A beam over each of a mower's two tracks holds its wheels; 2,000 are needed a year. Datum: x forward, z up from the ground, y = 0 at the track's middle. Two idlers, 150 mm in diameter and 24 wide, have axles at x = 290 and -330, z = 102. Each must shift 20 mm outward along the track to tension it, and 45 mm inward to free it. A 126 mm roller is fixed at x = -21, z = 89. All axles are 79.6 mm long and tapped M10 at both ends. The frame's shelf lies at z = 142 from x = -350 to 185, over the inboard 20 mm of the beam, 24 to 44 mm from the middle. The track's guide lugs reach up to z = 49 below, and down to 155 above. At worst the mower's whole 1,471 N rests on the front idler, in mud and stones.

The wheels need a support on both sides, and the track leaves a space between z = 49 and 155. A channel open downward fits: 88 mm wide, from z = 67 to 142, laser cut and folded from 4 mm S235. Its cheeks stand 80 mm apart, so the axles slide in with 0.4 mm play and the bolts draw the cheeks onto them.

All three wheels are taller than the channel, so its web has 36 mm wide windows that leave 6 mm beside each wheel. The idlers' windows run out through the web's ends and leave about 3 mm at the rim's corners when an idler is fully in. Slots 11 mm wide give the 65 mm of axle travel.

Fully out, the front idler hangs 125 mm beyond the shelf. The full weight there gives 184 N m; the two cheeks alone, at 2 × 4 × 75² / 6 = 7,500 mm³, see 25 MPa. The cheeks' ends are rounded.

The model, in CadQuery:

```python
"""Track beam. A channel over the three wheels, with a window for each and slots for the end axles."""

import cadquery as cq

FRAME_T = 4
BEND_R = 4
CLEAR = {10: 11}
CARCASS_T = 12
TREAD_H = 15
IDLER_R = 75
ROLLER_R = 63
FRONT_AXLE_X, ROLLER_X, REAR_AXLE_X = 290, -21, -330
ROLLER_SINK = 1  # the middle roller presses into the rubber, which eases turning
IDLER_Z, ROLLER_Z = (TREAD_H + CARCASS_T + r for r in (IDLER_R, ROLLER_R - ROLLER_SINK))
BEAM_W, BEAM_TOP, BEAM_BOTTOM, BEAM_END_R = 88, 142, 67, 33
BEAM_REAR, BEAM_FRONT, BEAM_WEB_REAR, BEAM_WEB_FRONT = -385, 336, -350, 305
WINDOW_W, WINDOW_L, IDLER_ROOM = 36, 140, 118
SLOT_OUT, SLOT_IN = 20, 45


def bar(width, top, bend_r):
    """A bar along the beam, from its bottom up to top, with rounded upper edges."""
    return (
        cq.Workplane("XY", origin=(BEAM_REAR, 0, BEAM_BOTTOM))
        .box(BEAM_FRONT - BEAM_REAR, width, top - BEAM_BOTTOM, centered=(False, True, False))
        .edges("|X and >Z")
        .fillet(bend_r)
    )


ear_top = BEAM_BOTTOM + 2 * BEAM_END_R
front_r = BEAM_END_R - 3

channel = bar(BEAM_W, BEAM_TOP, BEND_R + FRAME_T).cut(bar(BEAM_W - 2 * FRAME_T, BEAM_TOP - FRAME_T, BEND_R))

side = (
    cq.Workplane("XZ")
    .moveTo(BEAM_REAR + BEAM_END_R, BEAM_BOTTOM)
    .lineTo(BEAM_FRONT - BEAM_END_R, BEAM_BOTTOM)
    .tangentArcPoint((BEAM_FRONT, BEAM_BOTTOM + BEAM_END_R), relative=False)
    .lineTo(BEAM_FRONT, ear_top - front_r)
    .tangentArcPoint((BEAM_FRONT - front_r, ear_top), relative=False)
    .lineTo(BEAM_WEB_FRONT, ear_top)
    .lineTo(BEAM_WEB_FRONT, BEAM_TOP + 1)
    .lineTo(BEAM_WEB_REAR, BEAM_TOP + 1)
    .lineTo(BEAM_WEB_REAR, ear_top)
    .lineTo(BEAM_REAR + BEAM_END_R, ear_top)
    .threePointArc((BEAM_REAR, BEAM_BOTTOM + BEAM_END_R), (BEAM_REAR + BEAM_END_R, BEAM_BOTTOM))
    .close()
    .extrude(BEAM_W, both=True)
)
beam = channel.intersect(side)

top = cq.Workplane("XY", origin=(0, 0, BEAM_TOP))
beam = beam.cut(top.center(ROLLER_X, 0).slot2D(WINDOW_L, WINDOW_W).extrude(-FRAME_T))

for x, out in ((FRONT_AXLE_X, 1), (REAR_AXLE_X, -1)):
    inner = IDLER_ROOM - WINDOW_W / 2
    window = (
        cq.Workplane("XY", origin=(x + out * (IDLER_R - inner) / 2, 0, BEAM_TOP))
        .slot2D(IDLER_R + inner + WINDOW_W, WINDOW_W)
        .extrude(-FRAME_T)
    )
    axle_slot = (
        cq.Workplane("XZ", origin=(x + out * (SLOT_OUT - SLOT_IN) / 2, 0, IDLER_Z))
        .slot2D(SLOT_OUT + SLOT_IN + CLEAR[10], CLEAR[10])
        .extrude(BEAM_W, both=True)
    )
    beam = beam.cut(window).cut(axle_slot)

roller_hole = (
    cq.Workplane("XZ", origin=(ROLLER_X, 0, ROLLER_Z))
    .circle(CLEAR[10] / 2)
    .extrude(BEAM_W, both=True)
)
beam = beam.cut(roller_hole)

result = beam
```
